Steel against nylon will click and wear in a walking foot. The toe spring ends in two fingers, each 19.5 mm wide and 3 mm thick with square ends, and each sits in a nylon pocket under the toes. Please design what goes between finger and pocket.

The pocket can be up to 8 mm high and may reach 4 mm ahead of the finger's end. The two fingers are 3 mm apart, and nothing may fill that gap, since they move up and down separately. The last 12 mm of each finger are straight. Together they press with up to 1100 N at push-off, about once a second, and slide a little. Sweat and water get in. We need 400 a year, and one shape must serve both fingers.

A soft layer must stay on the finger's end and take pressure from below and rubbing at the front. Natural rubber does this, pressed and cured in a two-plate mould. The shape is a plain U of constant section, so it leaves the mould sideways without slides.

The slot is 3 mm high and 12 mm deep, which covers the whole straight end. At 1100 N over two caps the pressure is 1100 / (2 × 19.5 × 12) = 2.4 MPa. The legs are 1.5 mm thick, making 6 mm in all, and the nose is 2.5 mm because the finger pushes forward against it. Its outer corners are rounded by 1 mm so that it slips into the pocket.

The cap is exactly as wide as the finger, 19.5 mm, with open sides. The gap between the fingers stays free, and the same cap fits left or right. The shape alone does not hold it: the slot is only as high as the finger, and a loose cap could creep off the end or sideways into the gap. So each cap is glued to its finger, with a waterproof glue for rubber on steel.

CAD program (CadQuery, mm):

```python
"""Toe cap."""

import cadquery as cq

LEAF_W = 42
TOE_T = 3
SLIT_W = 3
CAP_T = 1.5
CAP_NOSE = 2.5
TOE_CAP_L = 12
TOE_CAP_W = (LEAF_W - SLIT_W) / 2


def cap_side(t, length):
    """A U that slips over the tip of a leaf of thickness t; the tip is at x = 0."""
    return (
        cq.Workplane("XZ")
        .polyline([
            (-length, -CAP_T),
            (CAP_NOSE, -CAP_T),
            (CAP_NOSE, t + CAP_T),
            (-length, t + CAP_T),
            (-length, t),
            (0, t),
            (0, 0),
            (-length, 0),
        ])
        .close()
    )


cap = (
    cap_side(TOE_T, TOE_CAP_L)
    .extrude(TOE_CAP_W / 2, both=True)
    .edges("|Y and >X")
    .fillet(1)
)

result = cap
```
